Between each pair of poles in a motor stator, this part keeps enamelled wire on an 80 V supply off the steel, at winding temperatures up to 130 °C. The slot runs through a 121 mm stack between 10 mm wide poles set 45 degrees apart; measured from the shaft axis along each pole, its shoes' backs lie at 28 mm and the yoke at 35 mm, with R1 corners, the shoes end 10.2 mm from the poles' middles, and a winding needle passes between them. At both ends a plastic block rests on the steel in the slot's back corner, from 33.5 mm outward and from 8.6 mm off the poles' middles, and 160,000 slots a year need lining.

Film takes little room from the copper, so the liner is 0.25 mm PET, an oriented polyester that suits class B. It is cut flat on a steel-rule die and folded over a hot former to follow shoe, pole and yoke in one piece. The folds are R1 outside, to lie in the slot's corners.

It is 123 mm long. The extra 1 mm at each end carries the insulation past the sheets' sharp edges, where a wire under tension would otherwise touch steel.

Its long edges stop 9.8 mm from the poles' middles, 0.4 mm short of the shoe tips, so the film stays out of the needle's way. Both ends are notched 1.2 mm deep at the back corner, with 0.2 mm of play, so that the plastic blocks sit on the steel and not on the film.

The model, in build123d:

```python
"""Slot liner. Folded film for the slot on +x, about the middle of the stack. Its ends are notched for the insulators' blocks."""

from math import cos, radians, sin
from build123d import *

STACK_L = 121
POLES = 8
POLE_W = 10
SHOE_BACK = 28  # from the axis to the back of a pole shoe
YOKE = 35  # from the axis to the yoke
SLOT_R = 1
LINER_T = 0.25
LINER_TIP = 9.8  # from the middle of a pole to the edge of its liner
LINER_OUT = 1  # stands out past the sheets' edges at each end
LINER_L = STACK_L + 2 * LINER_OUT
LINER_PLAY = 0.2  # round the liner's ends, in the insulator
BLOCK_X, BLOCK_Y = 33.5, 8.6  # a terminal block fills each corner, clear of the coils
HALF_SLOT = 180 / POLES


def polar(r, angle):
    return r * cos(radians(angle)), r * sin(radians(angle))


def by_slot(x, y):
    """A point beside a pole, x along it and y across, as seen from the next slot when that lies on +x."""
    c, s = polar(1, HALF_SLOT)
    return x * c + y * s, y * c - x * s


def slot_wall(inset=0, tip=LINER_TIP):
    """Corners of a winding slot's wall, from one pole shoe round to the next; the slot lies on +x."""
    side, shoe, yoke = POLE_W / 2 + inset, SHOE_BACK + inset, YOKE - inset
    half = [by_slot(shoe, tip), by_slot(shoe, side), by_slot(yoke, side)]
    return [*half, (yoke / cos(radians(HALF_SLOT)), 0), *[(u, -v) for u, v in reversed(half)]]


def slot_corner(inner, outer, side):
    """A band in the back corner of the slot on +x, from inner to outer along the poles, and side from their middles."""
    ends = [by_slot(inner, side), by_slot(outer, side)]
    apex = [(x / cos(radians(HALF_SLOT)), 0) for x in (inner, outer)]
    with BuildSketch(mode=Mode.PRIVATE) as sketch:
        Polygon(apex[0], *ends, apex[1], *[(u, -v) for u, v in reversed(ends)], align=None)
    return sketch.sketch


with BuildPart() as liner:
    with BuildSketch():
        with BuildLine():
            back, front = slot_wall(), slot_wall(LINER_T)
            FilletPolyline(back, radius=SLOT_R)
            FilletPolyline(front, radius=SLOT_R - LINER_T)
            Line(back[0], front[0])
            Line(back[-1], front[-1])
        make_face()
    extrude(amount=LINER_L / 2, both=True)
    with BuildSketch(*[Plane.XY.offset(side * LINER_L / 2) for side in (-1, 1)]):
        add(slot_corner(BLOCK_X, YOKE + 1, BLOCK_Y - LINER_PLAY))
    extrude(amount=LINER_OUT + LINER_PLAY, both=True, mode=Mode.SUBTRACT)

result = liner.part
```
